Each of a pool robot's two brushes needs a core that turns with it. A soft sleeve, 46 mm outside without its blades, will be moulded to grip the core; plugs with 3 mm thick flanges will be made to press into its ends and turn in bearings in the robot's side frames. The bearing faces are 303 mm apart, and the roller should have about 1 mm of end play. One roller also passes drive from the right track to the left, up to 6 Nm when a track jams. The core runs flooded in chlorinated or salt water. We need 40,000 a year.

Torque has to pass from plug to tube and from tube to sleeve, so I make the tube eight-sided inside and out. The flats drive both neighbours without keys, pins or glue. At 38 mm across the flats it is 41 mm across the corners, which leaves 2.4 mm of soft sleeve there.

With 2.5 mm walls, 6 Nm gives a shear stress of about 1.2 MPa and a twist of roughly 2 degrees over the length. Polypropylene is enough for that, and pool water does not harm it.

The section is the same from end to end, so the tube is extruded and sawn. A length of 296 mm plus two flanges makes 302 mm between the bearing faces, which leaves the 1 mm of play.

CAD program (CadQuery, mm):

```python
"""Brush tube."""

import math
import cadquery as cq

WALL = 2.5
TUBE_AF, TUBE_L = 38, 296


def polar(r, degrees):
    return r * math.cos(math.radians(degrees)), r * math.sin(math.radians(degrees))


def regular(sides, flats):
    return [polar(flats / 2 / math.cos(math.pi / sides), (k + 0.5) * 360 / sides) for k in range(sides)]


def make_brush_tube():
    return (
        cq.Workplane("XY")
        .polyline(regular(8, TUBE_AF)).close()
        .polyline(regular(8, TUBE_AF - 2 * WALL)).close()
        .extrude(TUBE_L / 2, both=True)
    )


result = make_brush_tube()
```
